Design the insulating body of a 10 A, 230 V outlet for C14 plugs (IEC 60320 sheet F). It sits between a panel and a circuit board; 72,000 a year. Origin: outlet centre on the panel's front face, x along the panel, z outward.

- Panel: 1.2 thick plus 0.07 coat behind, window 26.5 (x) × 34.5.
- Board: front face at z = -30, 1.6 thick, 1.7 holes at (2.5, ±11.25).
- Blades 4 (x) × 2: earth at (2, 0), live and neutral at (-2, ±7).
- Three U-shaped spring contacts come from behind, centred at (2.5, 0) and (-2.5, ±7). They are 4.2 across the leaves, which are 5 wide. Their webs lie between z = -16.5 and -21.5 and reach 2.1 beyond the leaves, the earth's toward +x, the others' toward -x; barbs reach 1.2 beyond them on the opposite side. Each leaf spreads 0.55 and takes a set soon after.
- Bus wires, 2.8 thick, run along x at z = -24.5, y = 0 and 7.
- Room behind the panel: 30 × 45, between the tips of the case's side screws.

A plug pushes or pulls with 60 N. No finger may touch live metal, and the material must not feed a flame.

The body guides the plug, holds the contacts and passes 60 N either way without screws. I mould it in PC-ABS V0. The well opens to the front and the contact rooms to the rear, so the mould needs no slides.

The plug enters a well 18 deep round a 15.8 × 23 boss, bevelled on its earth side as the key. Pin openings of 5.5 × 2.9 narrow inward to lead the blades and keep fingers out.

A flange laps the window by 1 all round, behind the panel at z = -1.35. It takes a pull, and the coat still has room. Two feet, about 2 thick, stand on the board and take a push. Their 1.5 dowels enter its holes. Between the feet 20.5 is free, so the neutral wire clears them by about 1.9.

Each contact's room is 5.6 wide, 0.7 more than the contact on each side. Its walls stop a leaf that is forced too far. Beside its rear end, a closer seat holds the web.

The part in CadQuery (millimetres):

```python
"""C13 outlet."""

import math

import cadquery as cq

DRAFT = 0.5
SHEET = 1.2
C13 = dict(boss=(15.8, 23), well=18, window=(26.5, 34.5), slot=(5, 2.4), pins=[(2, 0), (-2, -7), (-2, 7)],  # IEC 60320 sheet F
           contacts=[(2.5, 0, -90), (-2.5, -7, 90), (-2.5, 7, 90)], leaf=5, rooms=[(0, y, 16, 2.6) for y in (-7, 0, 7)])
LIP, WALL, BOSS_WALL, OUTLET_PLAY, KEY = 1.5, 1.3, 2, 0.25, 4.5
SEAT, SEAT_T, SEAT_LAP = -SHEET - 0.15, 1.6, 1  # the flange lies behind the panel and its powder coat
FOOT_T, DOWEL_D = 2, 1.5
STRIP = 0.6
STRIP_R = 1.2
TAIL_GAP = 3
ROOT = -16.5
WEB_END = -21.5
WEB_STEP = 0.3
BARB = 1.2
WEB_OUT = WEB_STEP + STRIP_R + STRIP
PCB = 1.6
BOARD_Z = -30


def level(z):
    return cq.Workplane("XY", origin=(0, 0, z))


def rounded(length, width, radius):
    return cq.Sketch().rect(length, width).vertices().fillet(radius)


def spread(height):
    """How far a drafted wall leans out over a height."""
    return height * math.tan(math.radians(DRAFT))


def pockets(points, length, width, top, bottom):
    """Rectangular pockets, sized at their top, that widen downwards."""
    growth = 2 * spread(top - bottom)
    return (
        level(bottom)
        .pushPoints(points)
        .rect(length + growth, width + growth)
        .extrude(top - bottom, taper=DRAFT)
    )


def boss_outline(kind, growth=0):
    """The C13 is keyed by two bevels on its earth side."""
    x, y = [size / 2 + growth for size in kind["boss"]]
    key = KEY + (2 - math.sqrt(2)) * growth
    points = [(-x, -y), (x - key, -y), (x, key - y), (x, y - key), (x - key, y), (-x, y), (-x, -y)]
    return cq.Sketch().polygon(points).vertices().fillet(2.5 + growth)


def dowels(kind):
    return [(2.5, side * (kind["boss"][1] - 0.5) / 2) for side in (1, -1)]


def outlet_shell(kind):
    """The wall round the well; its rim passes the panel's window from behind."""
    outline = rounded(*[size - 2 * OUTLET_PLAY for size in kind["window"]], 2)
    lower = level(SEAT).placeSketch(outline).extrude(-kind["well"] - SEAT, taper=DRAFT)
    upper = level(SEAT).placeSketch(outline).extrude(LIP - SEAT, taper=DRAFT)
    return lower.union(upper)


def outlet_rooms(kind):
    """Each contact has a room whose walls stop its leaves before they take a set, and a seat that holds its barbs and web."""
    top = LIP - BOSS_WALL
    length, width = kind["rooms"][0][2:]
    inside = (
        level(WEB_END)
        .placeSketch(boss_outline(kind, spread(top - WEB_END) - LIP))
        .extrude(top - WEB_END, taper=DRAFT)
    )
    rooms = pockets([room[:2] for room in kind["rooms"]], length, width, top, WEB_END).intersect(inside)

    leaves = pockets(
        [(x, y) for x, y, turn in kind["contacts"]],
        kind["leaf"] + 0.6, TAIL_GAP + 2 * STRIP + 1.4, top, WEB_END,
    )
    shift = (WEB_OUT - BARB + 0.13) / 2
    seats = pockets(
        [(x - turn / 90 * shift, y) for x, y, turn in kind["contacts"]],
        kind["leaf"] + WEB_OUT + BARB - 0.13, TAIL_GAP + 2 * STRIP, ROOT, WEB_END,
    )
    return rooms.union(leaves).union(seats)


kind = C13

(length, width), floor = kind["window"], LIP - kind["well"]

flange = (
    level(SEAT - SEAT_T)
    .placeSketch(rounded(length + 2 * SEAT_LAP, width + 2 * SEAT_LAP, 2))
    .extrude(SEAT_T, taper=1)
)
well = (
    level(LIP)
    .placeSketch(rounded(length - 2 * (OUTLET_PLAY + WALL), width - 2 * (OUTLET_PLAY + WALL), 1.5))
    .extrude(-kind["well"], taper=DRAFT)
)
body = outlet_shell(kind).union(flange).cut(well).edges(">Z").chamfer(0.35)

boss = level(floor).placeSketch(boss_outline(kind)).extrude(kind["well"], taper=DRAFT)
body = (
    body.union(boss)
    .edges(cq.selectors.BoxSelector((-length, -width, floor - 0.01), (length, width, floor + 0.01)))
    .fillet(0.3)
)

# Two feet stand on the board, each with a dowel; the bus wires run between them
feet = (
    level(-kind["well"])
    .placeSketch(boss_outline(kind, 0.75))
    .extrude(BOARD_Z + kind["well"], taper=DRAFT)
)
passage = pockets([(0, 0)], length, kind["boss"][1] + 1.5 - 2 * FOOT_T, WEB_END, BOARD_Z)
pegs = level(BOARD_Z).pushPoints(dowels(kind)).circle(DOWEL_D / 2).extrude(-PCB)
body = body.union(feet).cut(passage).union(pegs)

slots = (
    level(LIP)
    .pushPoints(kind["pins"])
    .rect(*[size + 0.5 for size in kind["slot"]])
    .extrude(-BOSS_WALL, taper=7)
)
result = body.cut(outlet_rooms(kind)).cut(slots)
```
